At the top of a robot's hood, the rear of a light plastic crown needs a support from the bay roof below. Heights are from the roof's top face, depths from the robot's middle towards the tail. The roof is 2 mm sheet with 4.5 mm holes at ±70 across and 150 deep, reached from below. The crown's underside lies at 145, with 4.5 mm holes at ±60 across and 105 deep, reached from above. A radio with its ears ends at a depth of 87. Two thin leads run to the rear along the centreline, 50 to 60 mm above the roof. Someone may rest a hand on the crown, which puts 50 N on this support. The yearly need is 30.

Screws arrive from below at the foot and from above at the top, so both flanges need threads and neither may cover the other. A Z does that: the foot points to the tail, and the top points forward and stops 5 mm behind the radio.

It is one piece of 4 mm 5052 sheet, laser-cut, bent, drilled and tapped. That alloy bends well, and 4 mm holds more than five turns of an M4 thread, so no nuts are needed in a place no hand can reach.

The stand is 170 mm wide and 145 mm high. A 70 mm hole in the middle of the web passes the leads, with room for their plugs.

The hand's 50 N acts 23 mm from the web: beside the hole, where 100 mm of width is left, that is 1.15 N m / (100 x 4² / 6 mm³) = 4.3 MPa. Thread depth sets the thickness, not load.

The part in CadQuery (millimetres):

```python
"""Crown stand. Here z is the height above the floor, with the roof's top face at 1287; y is the depth towards the tail."""

import cadquery as cq

SIDES = (1, -1)


def pairs(*points):
    return [(s * x, y) for x, y in points for s in SIDES]


HOOD_TOP = 1432
BAY_TOP = 1285
LINER_T = 2
STAND_T = 4
STAND_HALF = 100
STAND_Y = 130
ROOF = BAY_TOP + LINER_T
ROOF_SCREWS = pairs((70, STAND_Y + 20))
CROWN_SCREWS = pairs((60, STAND_Y - 25))

INNER_R = STAND_T
OUTER_R = INNER_R + STAND_T

# The section of the bent sheet: foot to the rear, upright web, crown flange to the front
part = (
    cq.Workplane("YZ")
    .moveTo(STAND_Y + 32, ROOF)
    .lineTo(STAND_Y - STAND_T + OUTER_R, ROOF)
    .tangentArcPoint((-OUTER_R, OUTER_R))
    .lineTo(STAND_Y - STAND_T, HOOD_TOP - STAND_T - INNER_R)
    .tangentArcPoint((-INNER_R, INNER_R))
    .lineTo(STAND_Y - 38, HOOD_TOP - STAND_T)
    .lineTo(STAND_Y - 38, HOOD_TOP)
    .lineTo(STAND_Y - OUTER_R, HOOD_TOP)
    .tangentArcPoint((OUTER_R, -OUTER_R))
    .lineTo(STAND_Y, ROOF + STAND_T + INNER_R)
    .tangentArcPoint((INNER_R, -INNER_R))
    .lineTo(STAND_Y + 32, ROOF + STAND_T)
    .close()
    .extrude(STAND_HALF - 15, both=True)
)

# Opening through the web
opening = (
    cq.Workplane("XZ", origin=(0, STAND_Y + STAND_T, (ROOF + HOOD_TOP) / 2))
    .circle(70 / 2)
    .extrude(3 * STAND_T)
)

# Screw holes through the crown flange and the foot
screws = (
    cq.Workplane("XY", origin=(0, 0, ROOF))
    .pushPoints(CROWN_SCREWS + ROOF_SCREWS)
    .circle(4 / 2)
    .extrude(HOOD_TOP - ROOF)
)

result = part.cut(opening).cut(screws)
```
